- Edge rail along each side of a patient couch; it carries a removable side guard.
- Datum: top face and side edge of the couch's 12 mm chassis plate, at mid-length. Outward and up are positive.
- Chassis: 1,434 mm long, with five M6 threads 20 mm in from the edge at 338.5 mm pitch.
- A fixed cover below has its top at +8, from 8 to 72 mm outward. The couch slides over it without touching.
- Mattress: edge at +37, underside at +115.
- Guard base, 24 mm wide: stands at height +111, centred at +54. Its M4 screws lie −7, 263, 383 and 653 mm toward the head.
- End pieces: M6 screws at (68, 94) and (57, 23) outward and up. Their rounded edge, 17 mm in radius, is centred on the first.
- Load: a 210 kg patient may sit on the rail.
- 80 a year.

One constant section over 1,434 mm calls for an extrusion, here in 6063-T6, sawn to length and drilled.

A 10 mm flange lies on the chassis. From it the section steps up and out, passing 6 mm above the fixed cover. The upright is 28 mm wide with a 14 × 44 mm chamber; the metal above the chamber stays solid for the guard's threads. A bead of 17 mm radius continues the end pieces' edge.

A seated patient puts 2.06 kN about 57 mm outside the 10 mm step. Even if only 80 mm of length beside a screw carries it, that is 117 N·m / 1,333 mm³ = 88 MPa; this alloy yields at about 215 MPa.

The guard's holes are drilled in both end-to-end positions, eight in all. The same rail, turned round, then fits the other side. Both ends have two M6 threads for the end pieces.

CAD program (CadQuery, mm):

```python
"""Side rail. x runs outward from the couch's middle, z up from the floor and y along the rail from mid-length; the brief's datum lies at x = 268, y = 0, z = 567."""

import math
import cadquery as cq

GUIDE_H = 55
BEAM_TOP_Z = 500
CHASSIS_X, CHASSIS_Y, CHASSIS_T = 268, (-2628, -1194), 12
SIDE_X = (310, 338)
SIDE_Z = (581, 678)
BEAD = (336, 661)
BEAD_R = 17
SIDE_PORT = (325, 590)
GUARD_X = 322
GUARD_BASE_Y = (-1990, -1186)


def steps(a, b, n):
    """n even values from a to b."""
    return [a + (b - a) * k / (n - 1) for k in range(n)]


def round_corners(body, radius, corners):
    """Rounds the long edges that pass through these corners (x, z)."""
    edges = [body.edges("|Y").edges(cq.selectors.NearestToPointSelector((x, 0, z))).val() for x, z in corners]
    return body.newObject(edges).fillet(radius)


FLOOR_Z = BEAM_TOP_Z + GUIDE_H + CHASSIS_T
COUCH_MID_Y = sum(CHASSIS_Y) / 2
COUCH_HALF = (CHASSIS_Y[1] - CHASSIS_Y[0]) / 2
SIDE_SCREW_CLEARANCE = 6.6
GUARD_SCREW_D, GUARD_SCREW_DEPTH = 4, 15
GUARD_BASE_MID = sum(GUARD_BASE_Y) / 2

(inner, outer), (bottom, top), knee = SIDE_X, SIDE_Z, CHASSIS_X + 2
neck_z = BEAD[1] - math.sqrt(BEAD_R**2 - (outer - BEAD[0]) ** 2)

# Section with the bead along its top outer edge
rail = (
    cq.Workplane("XZ")
    .moveTo(236, FLOOR_Z)
    .lineTo(knee, FLOOR_Z)
    .lineTo(knee, bottom)
    .lineTo(outer, bottom)
    .lineTo(outer, neck_z)
    .threePointArc((BEAD[0] + BEAD_R, BEAD[1]), (BEAD[0], top))
    .lineTo(inner, top)
    .lineTo(inner, bottom + 12)
    .lineTo(knee - 10, bottom + 12)
    .lineTo(knee - 10, FLOOR_Z + 10)
    .lineTo(236, FLOOR_Z + 10)
    .close()
    .extrude(COUCH_HALF, both=True)
)
rail = round_corners(rail, 7, [(outer, neck_z)])
rail = round_corners(rail, 3, [(inner, bottom + 12), (knee - 10, bottom + 12)])
rail = round_corners(rail, 2, [(outer, bottom)])
rail = round_corners(
    rail,
    1,
    [(236, FLOOR_Z), (knee, FLOOR_Z), (knee, bottom), (inner, top), (knee - 10, FLOOR_Z + 10), (236, FLOOR_Z + 10)],
)

# Hollow along the whole length
window_z = (bottom + 20, BEAD[1] - 16)
window = (
    cq.Workplane("XZ", origin=((inner + outer) / 2, 0, sum(window_z) / 2))
    .rect(outer - inner - 14, window_z[1] - window_z[0])
    .extrude(COUCH_HALF, both=True)
    .edges("|Y")
    .fillet(3)
)
rail = rail.cut(window)

# Clearance holes for the screws into the chassis
side_holes = (
    cq.Workplane("XY", origin=(0, 0, FLOOR_Z))
    .pushPoints([(248, y) for y in steps(40 - COUCH_HALF, COUCH_HALF - 40, 5)])
    .circle(SIDE_SCREW_CLEARANCE / 2)
    .extrude(10)
)
rail = rail.cut(side_holes)

# Holes in both ends
end_holes = cq.Workplane("XZ", origin=(0, COUCH_HALF, 0)).pushPoints([BEAD, SIDE_PORT]).circle(3).extrude(16)
rail = rail.cut(end_holes).cut(end_holes.mirror("XZ"))

# Tapped holes for the guard's base, for use on either side of the couch
guard_y = [GUARD_BASE_MID - COUCH_MID_Y + y for y in (-330, -60, 60, 330)]
guard_holes = (
    cq.Workplane("XY", origin=(0, 0, top))
    .pushPoints([(GUARD_X, s * y) for s in (1, -1) for y in guard_y])
    .circle(GUARD_SCREW_D / 2)
    .extrude(-GUARD_SCREW_DEPTH)
)
rail = rail.cut(guard_holes)

result = rail
```
